On top of a robot's head stands a camera that looks at the ceiling, 40 mm across and 45 high, and it needs a housing that keeps fog and wiping cloths off it. The housing stands on a flat roof of 1.5 mm steel, which can be drilled and is open from below; the camera's axis is 36 mm from the roof's rear edge. Above the camera the housing holds a round, dark window, 58 mm in diameter and 2 mm thick. There is no load beyond a knock by hand, no screw may show outside, and the yearly need is 500.

Five hundred plain round pieces a year don't pay for a mould, so this one is turned from thick-walled ABS tube.

It is 65 mm across at the foot, within the 36 mm to the roof's edge, and tapers to 63 at the top. The 50 mm bore leaves 5 mm round the camera. At 50 mm height, the window lies flush in a recess of 58.3 x 2 mm, on a ledge about 4 mm wide where it is glued, and its underside is 3 mm above the camera.

The thick wall also hides the fastening. Three blind holes of 2.3 mm, 11 deep, rise from the foot on a 57 mm circle and take 2.9 mm tapping screws from inside the head. At least 2.3 mm of plastic remains on either side of each hole. A 1 mm chamfer breaks the top edge.

The part in CadQuery (millimetres):

```python
"""Camera housing."""

import cadquery as cq

SHEET = 2
PILOT = 2.3
TURRET_D = 65
TURRET_H = 50
TURRET_WINDOW = 58
TURRET_BORE = 50
TURRET_PCD = 57
TURRET_PILOT_L = 11
CHAMFER = 1

# half section about z: the outside tapers by 1 mm per side over its height
housing = (
    cq.Workplane("XZ")
    .polyline([
        (TURRET_BORE / 2, 0),
        (TURRET_D / 2, 0),
        (TURRET_D / 2 - 1 + CHAMFER / TURRET_H, TURRET_H - CHAMFER),
        (TURRET_D / 2 - 1 - CHAMFER, TURRET_H),
        ((TURRET_WINDOW + 0.3) / 2, TURRET_H),
        ((TURRET_WINDOW + 0.3) / 2, TURRET_H - SHEET),
        (TURRET_BORE / 2, TURRET_H - SHEET),
    ])
    .close()
    .revolve(360, (0, 0, 0), (0, 1, 0))
)

# blind screw pilots, from the bottom
pilots = (
    cq.Workplane("XY")
    .polarArray(TURRET_PCD / 2, 90, 360, 3)
    .circle(PILOT / 2)
    .extrude(TURRET_PILOT_L)
)

result = housing.cut(pilots)
```
